We need a cap that holds a small toothed pulley on the end of its shaft and keeps the belt from climbing off the top.

The pulley has 36 teeth at 3 mm pitch, a tip diameter of 33.62 mm and a width of 13 mm. Take its top face as datum. The Ø16 shaft ends 0.3 mm below that face and has an M5 thread in its centre. The belt is 12 mm wide and its back stands 1.2 mm above the tooth tips. It runs at 105 N and may wander against the cap.

A link cover swings over the assembly, its inner face 5.2 mm above the datum. The cap must not touch it, screw included.

Wafers are handled just above, so belt dust matters. 150 a year.

The shaft stops 0.3 mm short of the pulley's face, so a flat disc with one central M5 screw clamps the pulley and not the shaft. The same disc can be the belt's upper flange.

At Ø38 the rim stands 2.2 mm above the tooth tips, which is 1 mm above the belt's back. Beyond the tips the underside falls away at 10°, about 0.4 mm at the rim. A wandering belt is led back in and does not scrape on a sharp edge, which keeps dust down.

The cap is 4 mm thick and leaves 1.2 mm to the moving cover. That leaves no height for a screw head, so the screw is countersunk flush, with 1.15 mm of straight hole left under the cone. The cap is turned and countersunk from 303 bar, which needs no coating that the belt could wear off.

CAD program (CadQuery, mm):

```python
"""Elbow pulley cap."""

import math
import cadquery as cq

LEAD = 0.5
CLEAR = {2: 2.4, 2.5: 2.9, 3: 3.4, 4: 4.5, 5: 5.5, 6: 6.6, 8: 9}
COUNTERSINK = 2.24  # ISO 10642 head, in screw diameters

BELT2 = dict(pitch=3, land=0.38, small=36)
FLANGE_FLARE = 10
SMALL_FLANGE = 38


def pitch_r(belt, teeth):
    return teeth * belt["pitch"] / (2 * math.pi)


def tip_d(belt, teeth):
    return round(2 * (pitch_r(belt, teeth) - belt["land"]), 2)


PULLEY_CAP_T = 4


def flare(belt, teeth, d, z, way):
    """The half section that a flange loses between the tips of its pulley's teeth and its rim. Its face lies at z and looks along way."""
    inner, outer = tip_d(belt, teeth) / 2, d / 2 + 1
    rise = (outer - inner) * math.tan(math.radians(FLANGE_FLARE))
    return cq.Workplane("XZ").polyline([(inner, z), (outer, z), (outer, z - way * rise)]).close()


cap = (
    cq.Workplane("XY")
    .circle(SMALL_FLANGE / 2)
    .extrude(PULLEY_CAP_T)
    .faces(">Z")
    .edges()
    .chamfer(LEAD)
    .cut(flare(BELT2, BELT2["small"], SMALL_FLANGE, 0, -1).revolve(360, (0, 0, 0), (0, 1, 0)))
    .faces(">Z")
    .workplane(origin=(0, 0, PULLEY_CAP_T))
    .cskHole(CLEAR[5], COUNTERSINK * 5, 90)
)

result = cap
```
